Three servos stand round a helicopter's mast and tilt its swashplate. Each needs a bracket to hold it on its side on a flat deck.

The servo's case is 54 × 26 mm. Its ears are 3 mm thick, with M3 holes 62 mm apart along the case and 14 mm apart across it. The case passes through the bracket and the ears rest on the front. The output axis must lie level, 17 mm above the deck. The deck has two M4 threads 84 mm apart, centred on the case.

The horn's ball is 21.5 mm in front of the bracket's face, and at stall it pushes up or down with 333 N. The servo must come out forwards with a hex key. Outdoor use, 120 brackets a year.

A stalled servo tries to tip the bracket over its own foot. With the bracket 8 mm thick and its deck screws on the middle, the lever is 25.5 mm and the moment 333 × 25.5 = 8.5 N m. Two screws acting 4 mm from the edge hold that, and the pull itself, with about 1.2 kN each, well within an M4's preload.

The shape is an open U, milled from 6061 plate. A 54.6 mm gap takes the case from the front, and a 3 mm strip joins the posts 1 mm below it. Each post is 8.7 mm wide with two M3 threads through the full 8 mm, so the ears need no nuts.

The feet are 5 mm thick and reach past the posts, which leaves room for the screw heads and a straight key from above. Everything except the cross holes lies in one outline, so one profiling pass makes it. It is anodised.

The model, in CadQuery:

```python
"""Servo mount. The origin is where the servo's output axis crosses the bracket's front face: the deck lies at y = -17 and the case's middle at x = 14. y is up and z points forwards."""

import cadquery as cq

SERVO_Z = 647
SERVO_CASE, SERVO_AXIS, SERVO_EARS, MOUNT_T, MOUNT_FEET = (54, 26), 13, (62, 14), 8, 82
UPPER_DECK_Z = 620
DECK_T = 10
CLEAR = {3: 3.4, 4: 4.5, 5: 5.5, 6: 6.6}

SERVO_MID = SERVO_CASE[0] / 2 - SERVO_AXIS
SERVO_HOLES = [(SERVO_MID + i * SERVO_EARS[0] / 2, j * SERVO_EARS[1] / 2) for i in (1, -1) for j in (1, -1)]
MOUNT_FOOT = UPPER_DECK_Z + DECK_T - SERVO_Z

post, foot, gap = SERVO_EARS[0] / 2 + 5, MOUNT_FEET / 2 + 5, SERVO_CASE[0] / 2 + 0.3
half = [(foot, MOUNT_FOOT), (foot, MOUNT_FOOT + 5), (post, MOUNT_FOOT + 5), (post, 11), (gap, 11), (gap, MOUNT_FOOT + 3)]
inside_corners = cq.selectors.BoxSelector(
    (SERVO_MID - post - 1, MOUNT_FOOT + 1, -MOUNT_T),
    (SERVO_MID + post + 1, MOUNT_FOOT + 6, 0),
)

mount = (
    cq.Workplane("XY")
    .polyline([*((SERVO_MID + u, v) for u, v in half), *((SERVO_MID - u, v) for u, v in half[::-1])])
    .close()
    .extrude(-MOUNT_T)
    .edges("|Z")
    .edges(inside_corners)
    .fillet(1.6)
    .faces(">Z")
    .workplane(origin=(0, 0, 0))
    .pushPoints(SERVO_HOLES)
    .hole(3)
)

foot_holes = (
    cq.Workplane("XZ", origin=(0, MOUNT_FOOT, 0))
    .pushPoints([(SERVO_MID + s * (MOUNT_FEET / 2 + 1), -MOUNT_T / 2) for s in (1, -1)])
    .circle(CLEAR[4] / 2)
    .extrude(-5)
)

result = mount.cut(foot_holes)
```
